Job: a springy band that runs round the back of a toy robot from one side to the other, for children to squeeze and flick.

Datum is the midpoint between its two fixing pins, which lie on one cross axis. At each side the band sits against the outer face of an upright, 52.5 mm from the middle, and takes up the next 6.5 mm. The pin is 7.8 mm. It enters from outside, and barbs spring out 4.7 mm from the outer face. The upright is 14.6 mm wide and stands vertical. A link of the same width stands 45 mm behind it, with its outer face in the same plane; pass outside it.

A plate 75 mm wide on the robot's body reaches as far back as 81 mm behind the pins, and the heads of two pins in it reach 89 mm; pass behind them. The robot may be 160 mm wide at most.

The band must hold itself up with no other fixings. Indoors, 100,000 a year.

It has to be springy and yet hang from two points about 110 mm apart. Rubber would droop, so it is polypropylene, which also bears endless flexing. Its sag under its own weight is estimated at 5 mm, and it is set to rise 4.5 degrees to the back.

The spring is a zigzag: strands 2.8 mm thick and 7.4 mm wide, 35.5 mm high, folded into 15 loops about 20 mm apart. It is moulded in the bow that it takes in use, so it pulls on neither pin. The bow reaches 108 mm back on its middle line, well behind the plate, and is 141 mm wide. It passes 6 mm outside the links.

A single pin would let it swing down. Each eye therefore has a tab that leans on the upright's rear edge. The eye is recessed on its inner side, so that the pin's barbs can open there.

Tongues of the mould's two halves reach into the loops from above and below, and slides form the eyes' holes.

The part in CadQuery (millimetres):

```python
"""Zigzag band. A springy zigzag with an eye at each end; in polypropylene it sags 5 mm under its own weight.

The origin is midway between the pins, with y to the back and z up. The band is drawn level; on the robot it is turned up about the pins by BAND_TILT.
"""

from math import acos, cos, degrees, radians, sin, tan
import cadquery as cq

PITCH = 15
THICK = 6.5  # beams and plates
WIDTH = 14.6  # a beam: 0.2 short of the grid on each side
HEAD = PITCH - THICK  # a pin's head and a plate make up one pitch
DRAFT = 1
RIB_DRAFT = 0.6
HOLE_D = 8
RECESS_DEEP = 1.8
LAND_END = THICK - RECESS_DEEP  # where a barb finds its hold
CAP_DRAFT = 3
BAND_HIGH, BAND_WIDE, BAND_STRAND, BAND_LOOPS = 35.5, 7.4, 2.8, 15
BAND_FIRST, BAND_RISE = 14.5, 7  # from the eye to the middle of the first loop
BAND_FLARE, BAND_BACK, BAND_CORNER_R = 10.5, 108, 46  # the bow behind the head
BAND_TILT = 4.5
BAND_CREST = 0.2  # cut off each loop's crown
BAND_EYE, BAND_NECK, BAND_NECK_HIGH = 6, 10.3, 5  # thickness at the eye's top; from its centre to the neck's end
BAND_RECESS_D, BAND_TAB = 9.2, 3.2  # room for the pin's barb; a tab that leans on the upright and holds the band up
NECK_X = 2.5 * PITCH
SIDE_X = NECK_X + HEAD  # inner face of upright and link
RAIL_X = SIDE_X + THICK


def drafted(x0, x1, y0, y1, z0, z1, angle=RIB_DRAFT):
    """A rib or block with this outline at z0, which grows toward its root at z1."""
    high = z0 - z1
    grow = 2 * high * tan(radians(angle))
    return (
        cq.Workplane("XY", origin=((x0 + x1) / 2, (y0 + y1) / 2, z1))
        .rect(x1 - x0 + grow, y1 - y0 + grow)
        .extrude(high, taper=angle)
    )


BAND_X, BAND_FOOT = RAIL_X + THICK / 2, BAND_RISE - BAND_HIGH / 2


def band_path(z=0):
    """The band's middle line, from the left eye round the back to the right one."""
    out = BAND_X + BAND_BACK * tan(radians(BAND_FLARE))
    # centre of the right corner, then the corner's end on the leg and its middle
    x = out - BAND_CORNER_R * tan(radians(90 + BAND_FLARE) / 2)
    y = BAND_BACK - BAND_CORNER_R
    leg, middle = [
        (x + BAND_CORNER_R * cos(a), y + BAND_CORNER_R * sin(a))
        for a in (radians(-BAND_FLARE), radians(90 - BAND_FLARE) / 2)
    ]
    return (
        cq.Workplane("XY", origin=(0, 0, z))
        .moveTo(-BAND_X, 0)
        .lineTo(-leg[0], leg[1])
        .threePointArc((-middle[0], middle[1]), (-x, BAND_BACK))
        .lineTo(x, BAND_BACK)
        .threePointArc(middle, leg)
        .lineTo(BAND_X, 0)
    )


def band_wall():
    """The wall that the loops are cut from, closed across the front, where band_ends() opens it."""
    half = BAND_WIDE / 2 + BAND_HIGH / 2 * tan(radians(RIB_DRAFT))
    inside = band_path(BAND_FOOT).close().offset2D(-half).extrude(BAND_HIGH, taper=-RIB_DRAFT)
    return band_path(BAND_FOOT).close().offset2D(half).extrude(BAND_HIGH, taper=RIB_DRAFT).cut(inside)


def band_gaps(way):
    """The gaps between the loops that open upward (1) or downward (-1)."""
    path = band_path().wire().val()
    length = path.Length()
    step = (length - 2 * BAND_FIRST) / (BAND_LOOPS - 1)  # from one loop to the next
    lean = BAND_HIGH / 2 * tan(radians(DRAFT))
    inner = step / 4 - BAND_STRAND / 2 - lean
    outer = inner + BAND_STRAND
    crown = BAND_HIGH / 2 + BAND_CREST
    past = degrees(acos(1 - 1.5 * BAND_CREST / outer)) / 2
    foot = (inner * cos(radians(DRAFT)), outer - crown - inner * sin(radians(DRAFT)))
    top, middle, end = [
        (step / 2 + outer * cos(radians(a)), crown - outer + outer * sin(radians(a)))
        for a in (90 + past, (270 + past - DRAFT) / 2, 180 - DRAFT)
    ]
    gaps = []
    for k in range(BAND_LOOPS + (way > 0)):
        t = (BAND_FIRST + (k - (way > 0) / 2) * step) / length
        along = path.tangentAt(t)
        plane = cq.Plane(
            origin=path.positionAt(t) + cq.Vector(0, 0, BAND_RISE),
            xDir=along,
            normal=along.cross(cq.Vector(0, 0, way)),
        )
        gaps.append(
            cq.Workplane(plane)
            .moveTo(-top[0], crown + 1)
            .lineTo(-top[0], top[1])
            .threePointArc((-middle[0], middle[1]), (-end[0], end[1]))
            .lineTo(-foot[0], foot[1])
            .threePointArc((0, outer - crown - inner), foot)
            .lineTo(*end)
            .threePointArc(middle, top)
            .lineTo(top[0], crown + 1)
            .close()
            .extrude(THICK, both=True)
        )
    return gaps


def band_ends():
    """What is left out of the wall round each eye: all ahead of the first strand, and its lower third."""
    return (
        cq.Workplane("YZ")
        .polyline([
            (-PITCH, -BAND_HIGH),
            (BAND_FIRST, -BAND_HIGH),
            (BAND_FIRST, 0),
            (WIDTH / 2, 0),
            (WIDTH / 2, BAND_HIGH),
            (-PITCH, BAND_HIGH),
        ])
        .close()
        .extrude(BAND_X + PITCH, both=True)
    )


def eye_slab():
    """The drafted slab that the right eye is cut from."""
    return drafted(BAND_X - BAND_EYE / 2, BAND_X + BAND_EYE / 2, -HEAD, BAND_NECK, WIDTH / 2 + 1, BAND_FOOT)


def eye_recess():
    """Room for the pin's first barbs on the inner side of the right eye, open downward."""
    floor = RAIL_X + THICK - LAND_END
    foot = BAND_RECESS_D / 2 - BAND_FOOT * tan(radians(CAP_DRAFT))
    lean = PITCH * tan(radians(RIB_DRAFT))
    room = (
        cq.Workplane("XZ")
        .polyline([(SIDE_X, -PITCH), (floor + lean, -PITCH), (floor - lean, PITCH), (SIDE_X, PITCH)])
        .close()
        .extrude(PITCH, both=True)
    )
    return (
        cq.Workplane("YZ", origin=(RAIL_X - 1, 0, 0))
        .circle(BAND_RECESS_D / 2)
        .extrude(THICK)
        .polyline([(-foot, BAND_FOOT), (foot, BAND_FOOT), (BAND_RECESS_D / 2, 0), (-BAND_RECESS_D / 2, 0)])
        .close()
        .extrude(THICK)
        .intersect(room)
    )


def band_eye():
    """The right eye, with its neck and the tab behind the upright."""
    front, lean = WIDTH / 2 / cos(radians(BAND_TILT)), PITCH * tan(radians(BAND_TILT))
    behind = (
        cq.Workplane("YZ")
        .polyline([(front - lean, -PITCH), (2 * PITCH, -PITCH), (2 * PITCH, PITCH), (front + lean, PITCH)])
        .close()
        .extrude(BAND_X + PITCH)
    )
    tab = (
        drafted(RAIL_X - BAND_TAB, BAND_X, WIDTH / 2 - 2, BAND_NECK, BAND_NECK_HIGH, BAND_FOOT)
        .intersect(behind)
        .cut(drafted(BAND_X - BAND_EYE / 2, BAND_X + BAND_EYE / 2, -HEAD, PITCH, WIDTH / 2 + 1, BAND_FOOT))
    )
    return (
        cq.Workplane("YZ", origin=(BAND_X, 0, 0))
        .circle(WIDTH / 2)
        .extrude(THICK, both=True)
        .moveTo(PITCH / 2, BAND_NECK_HIGH / 2)
        .rect(PITCH, BAND_NECK_HIGH)
        .extrude(THICK, both=True)
        .moveTo(0, 0)
        .circle(HOLE_D / 2)
        .extrude(THICK, both=True, combine="cut")
        .intersect(eye_slab())
        .cut(eye_recess())
        .union(tab)
    )


# It is moulded in the curve that it takes in use
band = band_wall().cut(band_ends())
for gap in band_gaps(1) + band_gaps(-1):
    band = band.cut(gap)
eye = band_eye()

result = band.union(eye).union(eye.mirror("YZ"))
```
